- The right half, seen from the front (x > 0), of the outer skin on a patrol robot's column. It also frames the touchscreen and the foot of the camera head.
- Datum: floor, and the robot's axis at x = y = 0, front towards −y.
- Stands on a cap at z = 353. Inside are shelves of radius 212 about x = 0, y = 18.
- Screen housing: 406 × 254 mm, centred at z = 1,069, its back at y = −198. The skin must carry its outline back into the column.
- Head tower: radius 130 about y = −120. The skin should rise beside it to about z = 1,380.
- Rear service opening: up to z = 1,210, about 29 degrees to this side of the rear.
- Front, below the screen: a strip of black panels, whose edge lies at x = 104, y = −199.
- Warm air must escape near the top.
- Hands lean on it; drinks are spilled on it. It comes off for service: hooks bonded inside it drop into the shelves, and the rear covers' screws clamp a strip bonded along its rear edge.
- 120 a year.

Column, tower trim and screen surround flow into one another, so this skin curves two ways and can't be rolled from flat. An injection mould a metre tall would never pay at 120 a year. Vacuum forming ABS needs only a simple mould. Over a half-round mould with closed ends the sheet stretches to about 1.9 times its area, so the 3 mm wall takes 6 mm sheet; 3 mm sheet would end near 1.6 mm.

The skin is drawn sideways, so the shoulder and the upper and lower faces of the screen surround have 3 degrees of draft. Outer edges are rounded by 10 and 14 mm and hollow corners by 4 mm, so that the sheet doesn't thin sharply.

The column's outer radius is 218 mm, which leaves 3 mm round the shelves. Round the tower the inner radius is 130.5, a gap of 0.5 mm. The shoulder falls 11 degrees to the rear, so spills run off. At the seam the two halves leave a slot 1.5 mm wide and about 220 mm long, open upward over the electronics, so 30 mm waterproof tape covers it from the top of the tower trim to the service opening. The tape is renewed whenever a side comes off.

The router trims it 0.75 mm short of the centre plane and cuts the service opening. Twenty-eight 5 mm holes just under the shoulder let warm air out.

The shoulder alone would be too weak for hands. Its inner edge at the seam reaches about 220 mm from the rear wall. If that edge were free, a hand's 100 N there, spread over a strip as wide as it is long, would give 6 × 100 / 3² = 67 MPa; ABS yields at about 40. So after trimming, an ABS rib 20 mm square is bonded under the shoulder along the seam from y = 30 to the rear wall, and under the rib at x = 11, y = 40 an ABS post 20 mm square and 38 mm long, which stands on the frame's top plate at z = 1,250. Midway along the 183 mm between post and wall, 100 N bends the rib with 100 × 183 / 4 = 4,575 N mm; over 20³ / 6 = 1,333 mm³ that is 3.4 MPa. The skin between the rib and the outer wall is then held on both sides, so such a strip sees a quarter of the 67 MPa, about 17.

CAD program (CadQuery, mm):

```python
"""Right side."""

import math
import cadquery as cq

WALL = 3  # plastic skins
SEAM = 1.5  # between two skins; waterproof tape covers it over the shoulder
TRIM_PLAY = 0.1
DECK_TOP = 291
SKIRT_TOP = DECK_TOP + WALL
COLLAR_H = 40
COLLAR_TOP = SKIRT_TOP + COLLAR_H
RING_H = 15
COLLAR_CAP_T = 4
COLUMN_R = 218
COLUMN_Y = 18
COLUMN_Z = COLLAR_TOP + RING_H + COLLAR_CAP_T + TRIM_PLAY  # the sides stand on the collar cap
SHOULDER_Z, SHOULDER_SLOPE, SHOULDER_EDGE = 1316, 11, 10  # on the column's axis; it falls to the rear
DRAFT = 3  # of the shoulder, the ears and the screen housing
TOWER_Y = -120
FIN_R, FIN_Y, FIN_Z, FIN_CORNER = 133.5, -197, 1378, 22  # white trim beside the black strip: front edge, top at that edge
EAR_TAPER, CREASE = 3.5, 4
VENT_AT, VENT_Z, VENT_ROWS, VENT_PITCH, VENT_D = (15, 20, 25, 30), 1257, 7, 9, 5
REAR_CUT_AT, REAR_EDGE, REAR_TOP, REAR_CORNER = 30, 113, 1210, 6  # service opening: the way it is cut, its edge from the axis
SCREEN_W = 406
SCREEN_H = 254
SCREEN_Z = 1069
SCREEN_CORNER = 14
TOP_FACE = 1249.76  # of the frame's top plate
PROP_W, PROP_Y, PROP_DEEP = 20, 30, 24  # rib and post under the shoulder: width, front end, rib's underside below the shoulder's face


def polar(r, degrees):
    return r * math.cos(math.radians(degrees)), r * math.sin(math.radians(degrees))


def radial(r, degrees, z):
    """A plane that faces outward from the column's axis, with its y upward."""
    x, y = polar(r, degrees)
    return cq.Plane((x, COLUMN_Y + y, z), xDir=(*polar(1, degrees + 90), 0), normal=(*polar(1, degrees), 0))


def beyond(origin, normal, wall):
    """A block that covers all that lies past a plane, which is first moved inward by a wall."""
    return (
        cq.Workplane(cq.Plane(origin, normal=normal))
        .workplane(offset=-wall)
        .box(3 * FIN_Z, 3 * FIN_Z, FIN_Z, centered=(True, True, False))
    )


def creases(body):
    """The edges at which two faces meet in a hollow corner."""
    solid = body.solids().val()
    faces = [(face, face.Edges()) for face in solid.Faces()]

    def hollow(edge):
        middle = edge.positionAt(0.5)
        normals = [face.normalAt(middle) for face, edges in faces if any(edge.isSame(e) for e in edges)]
        a, b = (normals * 2)[:2]
        return math.degrees(a.getAngle(b)) > 5 and solid.isInside(middle + (a - b).normalized() * 0.5 + (a + b) * 0.01)

    return body.edges().filter(hollow)


SLOPE = math.tan(math.radians(SHOULDER_SLOPE))


def column_body(wall=0, past=1):
    """Column, trim and right ear as one solid, less a wall; it runs past the trim lines."""
    lean, foot = math.tan(math.radians(DRAFT)), COLUMN_Z - past
    half = [(x, SCREEN_H / 2 - wall + (SCREEN_W / 2 - x) * lean) for x in (-past, COLUMN_R + 10)]
    ear = (
        cq.Workplane("XZ", origin=(0, FIN_Y - past, 0))
        .polyline([(x, SCREEN_Z - h) for x, h in half] + [(x, SCREEN_Z + h) for x, h in half[::-1]])
        .close()
        .extrude(FIN_Y - past - (COLUMN_Y - 30))  # it ends inside the column
        .cut(beyond((SCREEN_W / 2, FIN_Y, 0), (*polar(1, -EAR_TAPER), 0), wall))
        .faces(">X")
        .edges("not |Z")
        .fillet(SCREEN_CORNER - wall)
    )
    tower = (
        cq.Workplane(cq.Plane((0, TOWER_Y, foot), xDir=(-1, 0, 0), normal=(0, 0, 1)))
        .circle(FIN_R - wall)
        .extrude(FIN_Z + past - foot)
    )
    body = (
        cq.Workplane(cq.Plane((0, COLUMN_Y, foot), xDir=(-1, 0, 0), normal=(0, 0, 1)))
        .circle(COLUMN_R - wall)
        .extrude(FIN_Z - foot)
        .cut(beyond((0, COLUMN_Y, SHOULDER_Z), (lean, SLOPE, 1), wall))
        .faces(">Z")
        .edges()
        .fillet(SHOULDER_EDGE - wall)
        .union(tower)
        .union(ear)
    )
    return creases(body).fillet(CREASE + wall)


def side_envelope():
    """What the trimming leaves of a column side."""
    back = COLUMN_Y + COLUMN_R + 10
    return (
        cq.Workplane("YZ", origin=(SEAM / 2, 0, 0))
        .polyline([(FIN_Y, COLUMN_Z), (back, COLUMN_Z), (back, FIN_Z - SLOPE * (back - FIN_Y)), (FIN_Y, FIN_Z)])
        .close()
        .extrude(2 * COLUMN_R)
        .edges("|X")
        .edges(">Z")
        .fillet(FIN_CORNER)
    )


def prop():
    """The rib and its post. They run on into the shoulder and the rear wall."""
    under = lambda y: SHOULDER_Z - PROP_DEEP - SLOPE * (y - COLUMN_Y)
    foot, heel, back = TOP_FACE + TRIM_PLAY, PROP_Y + PROP_W, COLUMN_Y + COLUMN_R
    return (
        cq.Workplane("YZ")
        .polyline([(PROP_Y, foot), (heel, foot), (heel, under(heel)), (back, under(back)), (back, SHOULDER_Z), (PROP_Y, SHOULDER_Z)])
        .close()
        .extrude(SEAM / 2 + PROP_W)
    )


def make_right_side():
    room = column_body(WALL, 2).cut(prop())  # inside the skin, less the rib and post that are bonded in
    opening = (  # service opening
        cq.Workplane(radial(0, REAR_CUT_AT, REAR_TOP))
        .center(REAR_EDGE + COLUMN_R / 2, -REAR_TOP / 2)
        .rect(COLUMN_R, REAR_TOP)
        .extrude(COLUMN_R)
        .edges(cq.selectors.ParallelDirSelector(cq.Vector(*polar(1, REAR_CUT_AT), 0)))
        .fillet(REAR_CORNER)
    )
    side = column_body().cut(room).intersect(side_envelope()).cut(opening)
    for a in VENT_AT:
        vents = (
            cq.Workplane(radial(COLUMN_R, -a, VENT_Z))
            .rarray(1, VENT_PITCH, 1, VENT_ROWS)
            .circle(VENT_D / 2)
            .extrude(-2 * WALL)
        )
        side = side.cut(vents)
    return side


result = make_right_side()
```
